A grabber arm turns on a 45 mm pin through two bushed bosses, one at the top and one at the bottom. This part joins the bosses inside the arm and keeps dirt off the pin.

- The bosses' facing ends are 408 mm apart, 69 mm across, with 50 mm bores.
- They are welded to this part before their bores are reamed in line.
- The pin must pass freely.
- Both bushes are to be greased from a single M6 nipple, reached from the front of the arm.
- Lever plates come within 56 mm of the pin's axis.
- Half the bale's weight and the arm's, about 6 kN, may pass through it along the axis.
- Used outdoors in mud; 1,200 a year.

The space between the bosses can be the grease store, so a closed tube does everything asked. It is stock 60 × 5 mm in S355, which welds well to the bosses, sawn to 408 mm.

Its outside is 4.5 mm smaller in radius than the bosses, which leaves a step for a fillet all round. Its 50 mm bore continues theirs and stands 2.5 mm clear of the pin. That gap holds π/4 × (50² − 45²) × 408, or about 150 cm³ of grease, and leads it to both bushes.

The nipple's M6 hole is at mid-length through one wall, so grease has the same way to go up and down. The jig must turn the hole to the front before welding.

Strength isn't a question: 6 kN on 864 mm² is 7 MPa. The lever plates stay 26 mm away.

CAD program (FreeCAD, mm):

```python
"""Sleeve."""

import FreeCAD as App
import Part
from FreeCAD import Vector

LOWER_EAR_T = 20  # the frame's plate that the arm stands on
FRAME_H = 515
FRAME_TOP = LOWER_EAR_T + FRAME_H
BOSS_L = 50
SLEEVE_D = 60
SLEEVE_WALL = 5
BUSH_T = 2.5
SHIM_T = 1
END_PLAY = 1
BOSS_Z = (LOWER_EAR_T + SHIM_T + BUSH_T, FRAME_TOP - BUSH_T - END_PLAY)  # outer faces
SLEEVE_L = BOSS_Z[1] - BOSS_Z[0] - 2 * BOSS_L

bottom = Vector(0, 0, -SLEEVE_L / 2)
sleeve = Part.makeCylinder(SLEEVE_D / 2, SLEEVE_L, bottom).cut(
    Part.makeCylinder(SLEEVE_D / 2 - SLEEVE_WALL, SLEEVE_L, bottom)
)

# M6 for the grease nipple
nipple_hole = Part.makeCylinder(
    3, 2 * SLEEVE_WALL, Vector(SLEEVE_D / 2, 0, 0), Vector(-1, 0, 0)
)

result = sleeve.cut(nipple_hole)
Part.show(result)
```
